Design the fork that joins a telescopic drive shaft to the cross of its lower universal joint. From the joint's middle, with z along the shaft and the fork's own pins on x:

- The cross measures 24.2 mm over its thrust washers. Its Ø6 pins run in closed needle cups, Ø10 × 9 mm, that start 12.4 mm from the middle on each side and are pressed in from outside.
- The shaft's end plate lies at z 30. It has a Ø10 centring bore, and four M4 screws on Ø20 at 45° that reach 6 mm past that face.
- A Ø4 × 10 dowel, half of it in the end plate, stands 10 mm from the axis on y. It keeps this joint in phase with the upper one.

The joint bends up to 42° while turning. The fork passes 21.5 Nm, reversing with each pick, and hangs on the moving end, so keep it light. 200 a year.

Torque reaches the fork as a pair of forces at the needle cups, 16.9 mm from the axis: 21.5/0.0338 = 636 N each. Each ear is 18 mm wide and about 9 mm thick. At its root, 24 mm from the pins, the narrowing body leaves a section modulus of about 380 mm³, so it bends with 636 × 24/380 = 40 MPa. 7075 takes that easily and stays light.

I turn the body from bar, Ø44 narrowing to Ø38, then mill the 24.4 mm gap and round the ears' ends. The gap leaves 0.1 mm on each side of the washers. The ears are cut flat 21.4 mm from the axis, so a cup pressed flush is at its right depth. The seats are 0.03 mm under size for the press fit.

The base is 6 mm thick, which matches the reach of the M4 screws, threaded right through. A short spigot, Ø9.96 × 3 mm, centres the end plate. The dowel's hole is 5 mm deep, square to the pins.

The part in FreeCAD (millimetres):

```python
"""Lower shaft yoke."""

import math

import FreeCAD as App
import Part
from FreeCAD import Vector

LEAD_IN = 0.5
PIN_PRESS = 0.03  # seats of dowel pins and needle cups are reamed this much under size
YOKE_D = 44
YOKE_BASE_D = 38
EAR_WIDTH = 18
FORK_GAP = 24.4
YOKE_THROAT = 24
YOKE_TAPER = (21, 27)
SHAFT_YOKE_LENGTH = 30
YOKE_PILOT, YOKE_PILOT_LENGTH, HEAD_PCD, HEAD_DOWEL, HEAD_DOWEL_LENGTH = 10, 3, 20, 4, 10
HEAD_TURNS = (0, 90)  # where the dowel stands in the upper and in the lower shaft yoke: it keeps the two joints in phase
NEEDLE_D = 10
NEEDLE_LENGTH = 9
NEEDLE_SEAT = NEEDLE_D - PIN_PRESS
NEEDLE_FROM = FORK_GAP / 2 + 0.2  # the washer bears on the ear, and the cup takes no thrust
EAR_LAND = NEEDLE_FROM + NEEDLE_LENGTH


def sin(a):
    return math.sin(math.radians(a))


def cos(a):
    return math.cos(math.radians(a))


def polar(r, a):
    return (r * cos(a), r * sin(a))


def ring(d, count, start=0):
    """Points on a pitch circle."""
    return [polar(d / 2, start + 360 * k / count) for k in range(count)]


def revolved(points):
    """A round solid about Z, its outline given by (radius, z) points from the bottom up."""
    parts = []
    for (r1, z1), (r2, z2) in zip(points, points[1:]):
        if z1 == z2:
            continue
        if r1 == r2:
            parts.append(Part.makeCylinder(r1, z2 - z1, Vector(0, 0, z1)))
        else:
            parts.append(Part.makeCone(r1, r2, z2 - z1, Vector(0, 0, z1)))
    return parts[0].multiFuse(parts[1:]).removeSplitter()


def through(d, depth):
    return Part.makeCylinder(d / 2, depth, Vector(0, 0, -depth))


def seat(d, depth):
    """A flat-bottomed bore down from z = 0, with its lead-in."""
    return revolved([(d / 2, -depth), (d / 2, -LEAD_IN), (d / 2 + LEAD_IN, 0)])


def dowel_seat(dowel, length):
    """The dowel is pressed down to its floor."""
    return seat(dowel - PIN_PRESS, length / 2)


def holes(shape, tool, points, z=0):
    """Cuts the tool from the shape at each point."""
    for x, y in points:
        shape = shape.cut(tool.translated(Vector(x, y, z)))
    return shape


# the body starts below the ears, whose round ends are cut from it
YOKE_BODY = [(YOKE_D / 2, -EAR_WIDTH), (YOKE_D / 2, YOKE_TAPER[0]), (YOKE_BASE_D / 2, YOKE_TAPER[1])]
SHAFT_YOKE_END = [(YOKE_BASE_D / 2, SHAFT_YOKE_LENGTH - 1), (YOKE_BASE_D / 2 - 1, SHAFT_YOKE_LENGTH), (YOKE_PILOT / 2 - 0.02, SHAFT_YOKE_LENGTH),
                  (YOKE_PILOT / 2 - 0.02, SHAFT_YOKE_LENGTH + YOKE_PILOT_LENGTH - LEAD_IN), (YOKE_PILOT / 2 - 0.52, SHAFT_YOKE_LENGTH + YOKE_PILOT_LENGTH)]
HEAD_SCREWS = ring(HEAD_PCD, 4, 45)


def ear_bar():
    """The outline of the ears, run through along X."""
    x, r = -YOKE_D, EAR_WIDTH / 2
    a, b = Vector(x, -r, 0), Vector(x, r, 0)
    c, d = Vector(x, r, YOKE_THROAT), Vector(x, -r, YOKE_THROAT)
    outline = Part.Wire([
        Part.Arc(a, Vector(x, 0, -r), b).toShape(),
        Part.LineSegment(b, c).toShape(),
        Part.LineSegment(c, d).toShape(),
        Part.LineSegment(d, a).toShape(),
    ])
    return Part.Face(outline).extrude(Vector(2 * YOKE_D, 0, 0))


def fork(end):
    """A yoke's body: the ears' pins lie on X, the base toward +Z."""
    body = revolved([*YOKE_BODY, *end])
    waste = Part.makeBox(2 * YOKE_D, 2 * YOKE_D, YOKE_D, Vector(-YOKE_D, -YOKE_D, YOKE_THROAT - YOKE_D))
    body = body.cut(waste.cut(ear_bar()))
    body = body.cut(Part.makeBox(FORK_GAP, YOKE_D, YOKE_D, Vector(-FORK_GAP / 2, -YOKE_D / 2, YOKE_THROAT - YOKE_D)))
    body = body.common(Part.makeBox(2 * EAR_LAND, 2 * YOKE_D, 3 * YOKE_D, Vector(-EAR_LAND, -YOKE_D, -1.5 * YOKE_D)))
    needle_seat = seat(NEEDLE_SEAT, EAR_LAND - FORK_GAP / 2).translated(Vector(0, 0, EAR_LAND))
    for angle in (90, -90):
        body = body.cut(needle_seat.rotated(Vector(0, 0, 0), Vector(0, 1, 0), angle))
    return body.removeSplitter()


head_turn = HEAD_TURNS[1]

yoke = fork(SHAFT_YOKE_END)
yoke = holes(yoke, through(4, SHAFT_YOKE_LENGTH - YOKE_THROAT), HEAD_SCREWS, SHAFT_YOKE_LENGTH)
yoke = holes(yoke, dowel_seat(HEAD_DOWEL, HEAD_DOWEL_LENGTH), [polar(HEAD_PCD / 2, head_turn)], SHAFT_YOKE_LENGTH)

result = yoke.removeSplitter()
Part.show(result)
```
